- Floor and frame of a small folding crate. Four walls clip on and turn 90°, from flat to upright.
- Datum: centre of underside; x across, y along, z up, in mm.
- Long walls: axes x ±45.3, z 14.2; clips 16 long at y ±45.5, bore 2.7, undersides z 11.2.
- Their upright stop faces: x ±44, z 18.6–20.6, at |y| below 15 and 62.3–69.4.
- Folded, their pads need support at z 9.7, |x| 4.4–10.4, |y| 66–71; their flanges hang beyond |y| 71.5.
- Short walls: axes y ±67.5, z 4.7; clips 14 long at x ±31, bore 2.2, upright backs |y| 69.95. Folded undersides: z 3.2.
- Stacks on an identical open crate: rim opening 84.6 × 132, wall tops 5.4–6 wide.
- Loads: 20 N on the floor; 15 N upward per clip.
- Damp rooms; water must drain.
- 300,000 yearly, from a plastics moulder without moving cores.

Eight hinge seats, a drained floor and no moving cores point to one injection moulding. I choose polypropylene, which is tough, cheap and unharmed by water.

The long hinges sit 9.5 mm above the short ones, so high rails run along the sides and low ones across the ends. All are hollow from below, to keep the walls thin. Axles of 2.5 and 2 mm leave 0.2 mm of play in the clips. An opening under each lets steel form it from below.

A rib and two lugs on each side rail have their inner faces at x 44, where they stop the raised long walls. A small rib on each end rail rises to z 9.7 and carries the folded ones.

The floor is 1.2 mm thick over ribs 2 mm deep, with 64 drain slots. The foot measures 83.8 × 131.2 mm, so it enters the rim below with 0.4 mm a side. Its edges slope to find the way in.

The part in CadQuery (millimetres):

```python
"""Base."""

import math

import cadquery as cq

RIB, EDGE_R, INSIDE_R, SLOT_W, SLOT_PITCH = 0.9, 0.3, 0.5, 3, 6.9
WALL = 1.2
BAND_WALL = 1.5
DRAFT = 0.5
RIB_DRAFT = 1
PLAY, SIDE_PLAY, STACK_PLAY = 0.15, 0.2, 0.4
LAP = RIB / 2  # how far a feature reaches into the one that carries it
WIDTH, BASE_L, CORNER_R = 97, 142, 5
RAIL_X, RAIL_INNER_R, RAIL_OUTER_R = 42.1, 2, 0.8
STOP_X, RAIL_RIB_W, RAIL_RIB_L = 44, 2, 28
LUG_Y, LUG_W, LUG_L, LUG_R, LUG_CORNER_R = 66.7, 2.5, 5.5, 2, 0.4
END_RIB_Y, END_RIB_W, END_RIB_L = 69, 1.5, 27
FLOOR_SLOT_L, FLOOR_COLUMNS, FLOOR_GROUPS, FLOOR_ROWS, GROUP_PITCH = 16, (10.7, 30.7), 4, 4, 31.5
END_RAIL_Y, HOLLOW_R, LUG_H, LUG_CORE_W, LUG_CORE_L = 64.8, 3, 2.6, 1, 3
FOOT_H, FOOT_LEAD, FLOOR_RIB_H = 1.5, 10, 2
LUG_X, FLOOR_TOP = STOP_X + LUG_W / 2, FLOOR_RIB_H + WALL
LONG_X = 45.3
LONG_R = 3
LONG_KNUCKLE = 16
LONG_GAP = 17.5
LONG_PITCH = 91
LONG_AXLE = 2.5
SHORT_FROM = 17.3
SHORT_Y = 67.5
SHORT_R = 1.5
SHORT_KNUCKLE = 14
SHORT_PITCH = 62
SHORT_AXLE = 2
LONG_Z, SHORT_Z, RAIL_OVER_AXIS = 14.2, FLOOR_TOP + SHORT_R, 3.2
AXLE_PLAY = 0.1
SHOULDER_H = 4
CAM_L, CAM_R, JAW_ROOM = 4, 0.85, 0.5
RAIL_TOP, END_RAIL_TOP, SADDLE = LONG_Z + RAIL_OVER_AXIS, SHORT_Z + RAIL_OVER_AXIS, LONG_Z - LONG_R - JAW_ROOM
LONG_FROM, LONG_TO = (LONG_PITCH - LONG_GAP) / 2, (LONG_PITCH + LONG_GAP) / 2
BOLSTER_TO, SHORT_TO = (SHORT_PITCH - SHORT_KNUCKLE) / 2 - SIDE_PLAY, (SHORT_PITCH + SHORT_KNUCKLE) / 2 + SIDE_PLAY
END_WALL_Y = BASE_L / 2 - RIB
FOOT_W, FOOT_L = 2 * (LONG_X - LONG_R - STACK_PLAY), 2 * (SHORT_Y - SHORT_R - STACK_PLAY)
BOSS_H = 1.5


def upward(z):
    return cq.Workplane("XY", origin=(0, 0, z))


def downward(z):
    return cq.Workplane(cq.Plane(origin=(0, 0, z), xDir=(-1, 0, 0), normal=(0, 0, -1)))


def pair(plane, x0, x1, y0, y1):
    """A rectangle and its twin on the other side of the Y axis."""
    x, y = (x0 + x1) / 2, (y0 + y1) / 2
    return plane.pushPoints([(x, y), (-x, y)]).rect(x1 - x0, y1 - y0)


def four(plane, x0, x1, y0, y1):
    """A rectangle in each quarter."""
    return plane.rarray(x0 + x1, y0 + y1, 2, 2).rect(x1 - x0, y1 - y0)


def spread(pitch, count):
    """Evenly spaced positions about zero."""
    return [(i - (count - 1) / 2) * pitch for i in range(count)]


def long_axle():
    """An axle between two shoulders. The knuckle's jaw clicks over its cam, which keeps the wall up and then only fills the play."""
    axle = cq.Workplane("YZ").circle(LONG_AXLE / 2).extrude(LONG_GAP / 2 + LAP, both=True)
    shoulders = pair(
        cq.Workplane("XY"), LONG_KNUCKLE / 2 + SIDE_PLAY, LONG_GAP / 2 + LAP, -LONG_AXLE / 2, LONG_AXLE / 2
    ).extrude(SHOULDER_H / 2, both=True)
    cam_w, cam_h = LONG_AXLE / 2, LONG_AXLE / 2 + 2 * AXLE_PLAY
    cam = (
        cq.Workplane("YZ")
        .moveTo(0, 0)
        .lineTo(0, -cam_h)
        .lineTo(CAM_R - cam_w, -cam_h)
        .tangentArcPoint((-CAM_R, CAM_R))
        .lineTo(-cam_w, 0)
        .close()
        .extrude(CAM_L / 2, both=True)
    )
    return axle.union(shoulders).union(cam)


def base_hollows():
    """All that is open from below: the rails, the openings under the axles, the cells between the floor's ribs and the slots."""
    side_rail, end_rail = (RAIL_X + WALL, WIDTH / 2 - WALL), (END_RAIL_Y + WALL, BASE_L / 2 - WALL)
    plane = four(upward(FOOT_H), RIB / 2, SHORT_FROM - WALL, *end_rail)
    plane = four(plane, SHORT_TO + WALL, RAIL_X, *end_rail)
    part = plane.extrude(END_RAIL_TOP - WALL - FOOT_H, taper=DRAFT).faces(">Z").edges().fillet(INSIDE_R)

    # The side rails take the rib and the lugs of a folded crate below, between two webs and in their corners
    web = RAIL_RIB_L / 2 + STACK_PLAY
    plane = pair(upward(FOOT_H), *side_rail, -web, web)
    plane = four(plane, *side_rail, web + RIB, LONG_FROM - BAND_WALL)
    rails = plane.extrude(RAIL_TOP - WALL - FOOT_H, taper=DRAFT).faces(">Z").edges().fillet(INSIDE_R)
    corners = (
        upward(FOOT_H)
        .moveTo(side_rail[0], LONG_TO + BAND_WALL)
        .lineTo(side_rail[1], LONG_TO + BAND_WALL)
        .lineTo(side_rail[1], end_rail[1] - HOLLOW_R)
        .tangentArcPoint((-HOLLOW_R, HOLLOW_R))
        .lineTo(side_rail[0], end_rail[1])
        .close()
        .extrude(RAIL_TOP - WALL - FOOT_H, taper=DRAFT)
        .faces(">Z")
        .edges()
        .fillet(INSIDE_R)
        .mirror("YZ", union=True)
        .mirror("XZ", union=True)
    )
    lug_cores = (
        upward(RAIL_TOP - WALL)
        .rarray(2 * LUG_X, 2 * LUG_Y - LUG_CORE_W, 2, 2)
        .rect(LUG_CORE_W, LUG_CORE_L)
        .extrude(LUG_H, taper=RIB_DRAFT)
    )
    part = part.union(rails).union(corners).union(lug_cores)

    # Openings under the axles; a slit beside each bolster, and its core
    part = part.union(
        four(upward(FOOT_H), *side_rail, LONG_FROM - PLAY, LONG_TO + PLAY).extrude(SADDLE - FOOT_H, taper=DRAFT)
    )
    part = part.union(
        four(upward(FOOT_H), BOLSTER_TO, SHORT_TO, SHORT_Y - SHORT_R - PLAY, END_WALL_Y).extrude(FLOOR_TOP - FOOT_H)
    )
    part = part.union(
        four(upward(FOOT_H), SHORT_FROM, SHORT_TO, SHORT_Y + SHORT_R, END_WALL_Y).extrude(FLOOR_TOP - FOOT_H)
    )
    part = part.union(
        four(
            upward(FOOT_H), SHORT_FROM, BOLSTER_TO - BAND_WALL, SHORT_Y - WALL / 2, SHORT_Y + WALL / 2
        ).extrude(SHORT_Z - FOOT_H, taper=RIB_DRAFT)
    )

    # Cells and slots of the floor
    groups = spread(GROUP_PITCH, FLOOR_GROUPS)
    cells = (
        cq.Sketch()
        .rect(FOOT_W - 2 * WALL, FOOT_L - 2 * WALL)
        .vertices()
        .fillet(WALL)
        .reset()
        .push([(x, 0) for x in spread(sum(FLOOR_COLUMNS) / 2, 3)])
        .rect(RIB, FOOT_L, mode="s")
        .reset()
        .push([(0, y) for y in spread(GROUP_PITCH, FLOOR_GROUPS - 1)])
        .rect(FOOT_W, RIB, mode="s")
        .reset()
        .push([(0, group + y) for group in groups for y in spread(SLOT_PITCH, FLOOR_ROWS - 1)])
        .rect(FOOT_W, RIB, mode="s")
        .reset()
    )
    floor = (
        cq.Workplane("XY")
        .placeSketch(cells)
        .extrude(FLOOR_RIB_H, taper=RIB_DRAFT)
        .faces(">Z")
        .edges()
        .fillet(EDGE_R)
    )
    slots = (
        upward(FLOOR_RIB_H)
        .pushPoints(
            [
                (side * x, group + y)
                for x in FLOOR_COLUMNS
                for side in (1, -1)
                for group in groups
                for y in spread(SLOT_PITCH, FLOOR_ROWS)
            ]
        )
        .slot2D(FLOOR_SLOT_L, SLOT_W)
        .extrude(WALL, taper=RIB_DRAFT)
    )
    return part.union(floor.union(slots))


# High side rails, low end rails and the floor
base = (
    upward(FOOT_H)
    .moveTo(RAIL_X, -BASE_L / 2)
    .lineTo(WIDTH / 2 - CORNER_R, -BASE_L / 2)
    .tangentArcPoint((CORNER_R, CORNER_R))
    .lineTo(WIDTH / 2, BASE_L / 2 - CORNER_R)
    .tangentArcPoint((-CORNER_R, CORNER_R))
    .lineTo(RAIL_X, BASE_L / 2)
    .close()
    .extrude(RAIL_TOP - FOOT_H, taper=DRAFT)
)
base = base.edges("|Y").edges(">Z").edges("<X").fillet(RAIL_INNER_R)
base = base.faces(">Z").edges("not <X").fillet(RAIL_OUTER_R)
base = base.mirror("YZ", union=True)
end_rails = (
    upward(FOOT_H)
    .rarray(1, BASE_L / 2 + END_RAIL_Y, 1, 2)
    .rect(WIDTH - 2 * CORNER_R, BASE_L / 2 - END_RAIL_Y)
    .extrude(END_RAIL_TOP - FOOT_H, taper=DRAFT)
    .faces(">Z")
    .edges("|X")
    .fillet(INSIDE_R)
)
floor_plate = upward(FOOT_H).rect(2 * LONG_X, 2 * SHORT_Y).extrude(FLOOR_TOP - FOOT_H)
base = base.union(end_rails).union(floor_plate)
base = base.faces(cq.selectors.NearestToPointSelector((0, 0, FLOOR_TOP))).edges().fillet(INSIDE_R)


# Rib and lugs on the side rails stop a raised long wall; the folded ones rest on the rib of each end rail
def is_outer_corner(edge):
    center = edge.Center()
    return abs(center.x) > LUG_X + 1 and abs(center.y) > LUG_Y + 2


lugs = (
    pair(upward(RAIL_TOP - LAP), STOP_X, STOP_X + RAIL_RIB_W, -RAIL_RIB_L / 2, RAIL_RIB_L / 2)
    .rarray(2 * LUG_X, 2 * LUG_Y, 2, 2)
    .rect(LUG_W, LUG_L)
    .extrude(LAP + LUG_H, taper=DRAFT)
)
lugs = lugs.edges("not #Z").filter(lambda e: not is_outer_corner(e)).fillet(LUG_CORNER_R)
lugs = lugs.edges().filter(is_outer_corner).fillet(LUG_R)
lugs = lugs.faces(">Z").edges().fillet(EDGE_R)
end_ribs = (
    cq.Workplane("XY", origin=(0, END_RIB_Y, END_RAIL_TOP))
    .placeSketch(cq.Sketch().rect(END_RIB_L, END_RIB_W).vertices().fillet(INSIDE_R).reset())
    .extrude(LONG_Z - LONG_R - BOSS_H - END_RAIL_TOP, taper=DRAFT)
    .faces(">Z")
    .edges()
    .fillet(EDGE_R)
    .mirror("XZ", union=True)
)
base = base.union(lugs).union(end_ribs)

# Hinge gaps; in each short one a round bolster carries the axle's inner end
base = base.cut(
    four(downward(RAIL_TOP), RAIL_X - WALL, WIDTH / 2 + WALL, LONG_FROM, LONG_TO).extrude(
        RAIL_TOP - SADDLE, taper=DRAFT
    )
)
base = (
    base.edges("|X")
    .filter(
        lambda e: abs(e.Center().z - RAIL_TOP) < 0.01 and abs(abs(e.Center().y) - LONG_PITCH / 2) < LONG_GAP
    )
    .fillet(EDGE_R)
)
flare = (END_RAIL_TOP - FLOOR_TOP) * math.tan(math.radians(DRAFT))  # the short gaps widen upward
base = base.cut(
    four(
        downward(END_RAIL_TOP),
        SHORT_FROM - flare,
        SHORT_TO + flare,
        END_RAIL_Y - RIB - flare,
        END_WALL_Y + flare,
    ).extrude(END_RAIL_TOP - FLOOR_TOP, taper=DRAFT)
)
bolsters = (
    cq.Workplane("YZ", origin=(SHORT_FROM - LAP, 0, 0))
    .moveTo(SHORT_Y - SHORT_R, FLOOR_TOP)
    .lineTo(SHORT_Y - SHORT_R, SHORT_Z)
    .threePointArc((SHORT_Y, SHORT_Z + SHORT_R), (SHORT_Y + SHORT_R, SHORT_Z))
    .lineTo(SHORT_Y + SHORT_R, FLOOR_TOP)
    .close()
    .extrude(BOLSTER_TO - SHORT_FROM + LAP)
    .mirror("YZ", union=True)
    .mirror("XZ", union=True)
)
base = base.union(bolsters)

# Foot, sloped to drop into the rim of an open crate; hollows, ribs and slots
foot = (
    downward(FOOT_H)
    .placeSketch(cq.Sketch().rect(FOOT_W, FOOT_L).vertices().fillet(2 * WALL).reset())
    .extrude(FOOT_H, taper=FOOT_LEAD)
)
base = base.union(foot).cut(base_hollows())

# Axles
long_axles = (
    long_axle()
    .rotate((0, 0, 0), (0, 0, 1), 90)
    .translate((LONG_X, LONG_PITCH / 2, LONG_Z))
    .mirror("YZ", union=True)
    .mirror("XZ", union=True)
)
short_axles = (
    cq.Workplane("YZ", origin=(BOLSTER_TO - LAP, 0, 0))
    .pushPoints([(SHORT_Y, SHORT_Z), (-SHORT_Y, SHORT_Z)])
    .circle(SHORT_AXLE / 2)
    .extrude(SHORT_TO - BOLSTER_TO + 2 * LAP)
    .mirror("YZ", union=True)
)
base = base.union(long_axles).union(short_axles)

result = base
```
